- Job: close the top of an electric vehicle's welded aluminium frame, keep spray off the cabinet above, and brace the frame against racking.
- Datum: the middle of the frame's flat top.
- It lies on side rails whose inner faces are 430 mm either side, and on cross beams at most 355 mm apart, the end ones centred at 739 ahead and 780 behind.
- Side panels' flanges lie on the same rails from 437 mm outward. End covers begin 809 mm ahead and behind.
- Six M10 cabinet bolts pass at 684 ahead, 0 and 725 behind, each 395 either side. A 60 mm pad presses round each with up to 2.4 kN. Under each, a 10 mm gusset welded into the corner of rail and cross beam, flush with the frame's top, backs the whole pad.
- The cabinet's two rigid 18 mm drain pipes pass at 345 ahead and behind, 180 to the right.
- 200 a year.

This is one flat sheet, 1,600 × 870 mm, laser cut from 2 mm 5052-H32. That alloy welds to the frame and stands wet roads. A flat sheet in its own plane is stiff enough to brace the rails, and the cross beams carry it at least every 355 mm, so it needs no folds.

Its long edges lie 5 mm on the rails and stop 2 mm short of the side panels' flanges. A bead along the outer edge would fill that gap and lift the flanges, so the sheet is stitch welded from below, along the rails' inner faces and the cross beams. The ends stop 9 mm short of the covers.

The bolts have 11 mm holes. Under a pad, 2,400 N on 2,730 mm² is under 1 MPa, so the sheet is only a packing between pad and gusset. The drain pipes get 30 mm holes, with 6 mm all round for scatter between cabinet and frame. It is powder coated with the frame.

The model, in build123d:

```python
"""Deck."""

from build123d import *

AXLE_X = 625
PLATE = 10  # thickness of the two upright plates that the front cross beams lie against
PIN_L = 164
SHIM = (30, 2)
BAR = (40, 40, 3)
RAIL_Y = 450
FLOOR_X = 300
REAR_BEAM_X = -780
DECK_T = 2
DECK_HALF = (800, 435)
MOUNT_EDGE = 35
GROMMET_HOLE = 30
FLOOR_DRAINS = [(x, -180) for x in (-345, 345)]
PIVOT_GAP = PIN_L + 2 * SHIM[1]
BULKHEAD_X = [AXLE_X + s * (PIVOT_GAP + PLATE) / 2 for s in (-1, 1)]
MOUNT_IN = BAR[0] / 2 + MOUNT_EDGE  # each mount lies in the corner between a rail and a cross beam
CROSS_X = [REAR_BEAM_X, -FLOOR_X, FLOOR_X, BULKHEAD_X[0] - (PLATE + BAR[0]) / 2, BULKHEAD_X[1] + (PLATE + BAR[0]) / 2, MOUNT_IN]
MOUNTS = [(x, s * (RAIL_Y - MOUNT_IN)) for x in (CROSS_X[0] + MOUNT_IN, 0, CROSS_X[4] - MOUNT_IN) for s in (-1, 1)]
CUT = Mode.SUBTRACT

with BuildPart() as deck:
    with BuildSketch():
        RectangleRounded(2 * DECK_HALF[0], 2 * DECK_HALF[1], 10)
        with Locations(*MOUNTS):
            Circle(5.5, mode=CUT)
        with Locations(*FLOOR_DRAINS):
            Circle(GROMMET_HOLE / 2, mode=CUT)
    extrude(amount=DECK_T)

result = deck.part
```
